Two of these, one on each side, push the cam of a 3 t plate clamp against the plate; together they carry up to 60 kN in compression, and 10,000 a year are needed. Each joins two rivets 76 mm apart and lies between 8.6 and 18 mm from the clamp's middle plane, outside 16 mm thick eyes. The rivets have hard 17.8 mm journals that end in a shoulder 15 mm from the middle plane, with soft 15 mm tips beyond to be spun over, and a 19 mm stop lug sits with its centre 24.6 mm from the upper rivet, 53° round from the bar with the jaws shut and about 100° with them open. It must clear the link's end, and stops the link's neck when the clamp's pad is out.

Each link takes 30 kN as a short strut. A bar 15 mm wide and 9.4 mm thick has about 134 mm² after draft and rounding, so its mean stress is some 220 MPa. Its elastic buckling load, about 340 kN, is far higher.

The eyes have a radius of 13.5 mm. The lug's edge is 15.1 mm from the rivet, so a much larger eye would foul it. Around the journal this leaves a wall of about 4 mm, enough because the thrust presses toward the bar.

From the inner face each eye has a seat 17.8 mm wide and 6.4 mm deep. The hard journal bears there and its shoulder rests on the floor. Beyond it is a 15 mm hole with a countersink for the spun tip. The seats are bored to matched centres, so that both links share the push.

The piece is drop forged in 42CrMo4, hardened to about 39 HRC and painted. A small nib stands out beyond one eye. It reaches 25.5 mm from the upper rivet, past the lug's near edge, but stays some 80° or more round from the lug.

The part in CadQuery (millimetres):

```python
"""Connecting link.

The origin is on the upper rivet's axis at half the link's thickness, 13.3 mm from the clamp's middle plane;
x runs to the lower rivet and z outward.
"""

from math import asin, atan2, cos, degrees, hypot, radians, sin, tan
import cadquery as cq


def polar(radius, angle):
    return cq.Vector(radius * cos(radians(angle)), radius * sin(radians(angle)))


LINK_LENGTH = 76
PLAY = 0.2
RIVET_BORE, RIVET_END = 18, 15  # for the rivets' journals to run in, and for the soft tips beyond their shoulders
JOURNAL_D = RIVET_BORE - PLAY
JOURNAL_END, STEP_R = 15, 0.5  # the hard journal passes both shear planes and fits a seat in each outer eye, H7/h6
HEAD_LIP = 3
HEAD_ANGLE = 120
CORE, SIDE_PLAY, CHEEK = 8, 0.6, 18  # half the thickness of the eyes between the links, the play beside them, and the links' outer face
SLOT = CORE + SIDE_PLAY
DRAFT = 7
SMALL_EDGE = 1.5
LINK_EYE, LINK_BAR, LINK_BLEND, LINK_NECK, LINK_THICK = 13.5, 7.5, 20, 20, CHEEK - SLOT
NIB_AT, NIB_R, NIB_ROOT = -21, 4.5, 4


def belt(circles, z=0):
    """A wire at height z, of arcs of the circles and the tangents between them."""
    runs = []
    for (x0, y0, r0), (x1, y1, r1) in zip(circles, circles[1:] + circles[:1]):
        dx, dy = x1 - x0, y1 - y0
        out = degrees(atan2(dy, dx) + asin((r0 - r1) / hypot(dx, dy))) - 90
        runs.append((cq.Vector(x0, y0) + polar(r0, out), cq.Vector(x1, y1) + polar(r1, out)))
    start = runs[0][0]
    outline = cq.Workplane("XY", origin=(0, 0, z)).moveTo(start.x, start.y)
    for (_, b), (c, _) in zip(runs, runs[1:] + runs[:1]):
        outline = outline.lineTo(b.x, b.y).tangentArcPoint((c.x, c.y), relative=False)
    return outline.close().val()


def drafted(circles, height, angle, edge):
    """The belt raised to the height, with draft and a rounded top edge."""
    inset = height * tan(radians(angle))
    top = [(x, y, r - inset) for x, y, r in circles]
    solid = cq.Solid.makeLoft([belt(circles), belt(top, height)], True)
    return cq.Workplane(obj=solid).faces(">Z").edges().fillet(edge)


def rivet_seat():
    """The counterbore for a journal, with a chamfer in its floor that clears the radius of the step."""
    return (
        cq.Workplane("XZ")
        .polyline([
            (0, -JOURNAL_END),
            (JOURNAL_D / 2, -JOURNAL_END),
            (JOURNAL_D / 2, JOURNAL_END),
            (RIVET_END / 2 + STEP_R, JOURNAL_END),
            (RIVET_END / 2, JOURNAL_END + STEP_R),
            (0, JOURNAL_END + STEP_R),
        ])
        .close()
        .revolve(360, (0, 0, 0), (0, 1, 0))
    )


def forged_link():
    lower = [(NIB_AT + NIB_ROOT, -NIB_R - NIB_ROOT, -NIB_ROOT), (0, 0, LINK_EYE)]
    lower += [(x, -LINK_BAR - LINK_BLEND, -LINK_BLEND) for x in (LINK_NECK, LINK_LENGTH - LINK_NECK)]
    upper = [(x, -y, r) for x, y, r in reversed(lower)]
    # the eye at the origin is in both lists, for its lower and its upper arc
    circles = [(NIB_AT, 0, NIB_R), *lower, (LINK_LENGTH, 0, LINK_EYE), *upper]
    return drafted(circles, LINK_THICK / 2, DRAFT, SMALL_EDGE).mirror("XY", union=True)


result = (
    forged_link()
    .faces(">Z")
    .workplane(origin=(0, 0, 0))
    .pushPoints([(0, 0), (LINK_LENGTH, 0)])
    .cskHole(RIVET_END, RIVET_END + 2 * HEAD_LIP, HEAD_ANGLE)
)
for x in (0, LINK_LENGTH):
    result = result.cut(rivet_seat().translate((x, 0, LINK_THICK / 2 - CHEEK)))
```
